An electronics box in a prosthetic leg has to keep out rain and dust at -10 to 50 °C, and its cover is opened for service. This part seals the joint.

- The two flat faces are held 1 mm apart by three pads, 6 mm across.
- Datum: a point on the faces' centre line; x across, y up. The opening runs x ±14.5, y -34.5 to 30.5, with corners of 3 mm.
- The faces reach x ±16.5, y -44.5 to 42.
- The pads lie at (0, -40) and (±11.5, 36); keep clear of them.
- The screws are small M3, one through the middle of each pad, and the cover is plastic, so the seal must not bow it.
- It stays on the box when the cover comes off.
- 300 a year.

Three M3 screws in a plastic cover cannot squeeze solid rubber evenly, so the seal is soft closed-cell EPDM foam, self-adhesive on the box side. Open-cell foam, squeezed by only a third, would let rain through.

It is 1.5 mm thick. The pads set the gap at 1 mm, so the foam is squeezed by a third however hard the screws are turned.

The ring is 2 mm wide, all that the faces offer at the sides. It follows the opening exactly inside, and measures 33 × 69 mm outside with 5 mm corners. Its ends at y -36.5 and 32.5 pass the pads with 0.5 mm to spare, which keeps the screws outside the sealed room. A flat ring of one thickness is cut from sheet with a simple knife die.

The part in build123d (millimetres):

```python
"""Cover gasket."""

from math import sqrt
from build123d import *

ROOM_HALF = 14.5
ROOM_YS = (-34.5, 30.5)
ROOM_R = 3
GASKET_W = 2
GASKET_T = 1.5


def outline(points, plane=Plane.XY):
    """A face through (u, v) points. A third value is the radius of the arc that ends there, positive if it turns left."""
    edges = []
    for a, b in zip([points[-1], *points], points):
        p, q = Vector(*a[:2]), Vector(*b[:2])
        if len(b) > 2:
            rise = b[2] - (1 if b[2] > 0 else -1) * sqrt(max(b[2] ** 2 - (q - p).length ** 2 / 4, 0))
            edges.append(Edge.make_three_point_arc(p, (p + q) / 2 + (q - p).normalized().cross(Vector(0, 0, 1)) * rise, q))
        elif (q - p).length > 1e-6:
            edges.append(Edge.make_line(p, q))
    return plane * Face(Wire(edges))


def rounded_box(half, v0, v1, r):
    """The outline of a rectangle with round corners, centred on u = 0."""
    return [(half - r, v0), (half, v0 + r, r), (half, v1 - r), (half - r, v1, r), (r - half, v1), (-half, v1 - r, r), (-half, v0 + r), (r - half, v0, r)]


BOX_ROOM = rounded_box(ROOM_HALF, *ROOM_YS, ROOM_R)
GASKET = rounded_box(ROOM_HALF + GASKET_W, ROOM_YS[0] - GASKET_W, ROOM_YS[1] + GASKET_W, ROOM_R + GASKET_W)

with BuildPart() as p:
    extrude(outline(GASKET), GASKET_T, dir=(0, 0, 1))
    extrude(outline(BOX_ROOM), GASKET_T, dir=(0, 0, 1), mode=Mode.SUBTRACT)

result = p.part
```
